- Connects the moving end of a hanging cable chain to a carriage that runs up and down a tower.
- Datum: the first of two M5 screws through the carriage plate, on the plate's tower-side face. The second is 22 mm to the right. Both come through from the far side. The plate ends 32 mm to the right of the datum.
- Chain's end link: 76 mm wide, 50 mm high and 30 mm deep, standing upright. Its back lies 195 mm from the plate's face, on the tower's side.
- The link's two M5 screws are 10 and 46 mm to the right of the datum and 8 mm lower. They enter from the chain's side.
- A tower post passes 48 mm to the left.
- On the lower part of the travel, the edge of a fixed chain guard passes 14 mm to the left, 188 to 190 mm from the plate's face.
- Chain and leads pull down with up to 50 N, at 250 mm/s.
- Six a year.

Two upright faces, 195 mm apart, have to be joined, and both need threads since their screws come from outside. One strip of sheet bent into a bridge does that: a leg on the plate, a leg behind the link, and a flat top between them.

It is 6 mm 5052, which bends without cracking and gives M5 a usable thread. The width is 76 mm, the same as the link's, and leaves 38 mm to the post but only 4 mm to the chain guard.

The chain's 50 N pull in the middle of the link, and at 210 mm make 10.5 N m. Only 42 mm of the leg's width lie on the plate, and only they are counted. At the row of M5 holes their section modulus is 32 × 6² / 6 = 192 mm³, so the stress is 55 MPa, against a yield of at least 130 MPa. The chain's end sinks about 3 mm, which a cable chain doesn't notice.

The bridge is 67 mm high. That gives each leg a flat length for its two tapped holes, clear of the bends. The blank is laser-cut and bent twice.

CAD program (FreeCAD, mm):

```python
"""Chain outrigger.

x runs from the back of the chain's link to the carriage plate, y upward and z to the right.
The datum, the first screw on the plate's face, lies at (195, 28, 10).
"""

import FreeCAD as App
import Part
from FreeCAD import Vector

RIGHT = Vector(1, 0, 0)
LEFT = Vector(-1, 0, 0)


def spaced(pitch, count, middle=0):
    return [middle + pitch * (k - (count - 1) / 2) for k in range(count)]


GUIDE_Y_TOP = 30

# An energy chain: outer sizes, bend radius and the two screws of an end link
CHAIN_Y_WIDTH = 76
CHAIN_Y_HEIGHT = 30
CHAIN_Y_RADIUS = 115
CHAIN_Y_SCREW = 5
CHAIN_Y_SCREWS_APART = 36

TOWER_D = 650
CHAIN_Y_FIXED = 240
CHAIN_Y_END = 1450
CHAIN_Y_MOVING = CHAIN_Y_FIXED + 2 * CHAIN_Y_RADIUS
ANCHOR_Z = CHAIN_Y_END - 20
Y_PLATE_BACK = TOWER_D + GUIDE_Y_TOP
OUTRIGGER_Y = CHAIN_Y_MOVING + CHAIN_Y_HEIGHT / 2
OUTRIGGER_REACH = Y_PLATE_BACK - OUTRIGGER_Y
OUTRIGGER_TOP = 67
OUTRIGGER_T = 6
OUTRIGGER_RADIUS = 1.25 * OUTRIGGER_T  # inside the bends
OUTRIGGER_CHAIN = [Vector(0, CHAIN_Y_END - ANCHOR_Z, z) for z in spaced(CHAIN_Y_SCREWS_APART, 2, CHAIN_Y_WIDTH / 2)]
OUTRIGGER_PLATE = [Vector(OUTRIGGER_REACH, 28, z) for z in (10, 32)]


def fillet_bends(sheet, y, radius):
    """Round the two bend edges, which run along z at height y."""
    edges = [e for e in sheet.Edges
             if abs(e.CenterOfMass.y - y) < 0.001 and abs(e.CenterOfMass.z - CHAIN_Y_WIDTH / 2) < 0.001]
    return sheet.makeFillet(radius, edges)


# A bent sheet
t = OUTRIGGER_T
section = Part.makePolygon([
    Vector(0, 0, 0),
    Vector(0, OUTRIGGER_TOP, 0),
    Vector(OUTRIGGER_REACH, OUTRIGGER_TOP, 0),
    Vector(OUTRIGGER_REACH, 10, 0),
    Vector(OUTRIGGER_REACH - t, 10, 0),
    Vector(OUTRIGGER_REACH - t, OUTRIGGER_TOP - t, 0),
    Vector(t, OUTRIGGER_TOP - t, 0),
    Vector(t, 0, 0),
    Vector(0, 0, 0),
])
sheet = Part.Face(section).extrude(Vector(0, 0, CHAIN_Y_WIDTH))
sheet = fillet_bends(sheet, OUTRIGGER_TOP, OUTRIGGER_RADIUS + t)
sheet = fillet_bends(sheet, OUTRIGGER_TOP - t, OUTRIGGER_RADIUS)

# Tapped holes
holes = [Part.makeCylinder(CHAIN_Y_SCREW / 2, t, spot, RIGHT) for spot in OUTRIGGER_CHAIN]
holes += [Part.makeCylinder(5 / 2, t, spot, LEFT) for spot in OUTRIGGER_PLATE]

result = sheet.cut(holes)
Part.show(result)
```
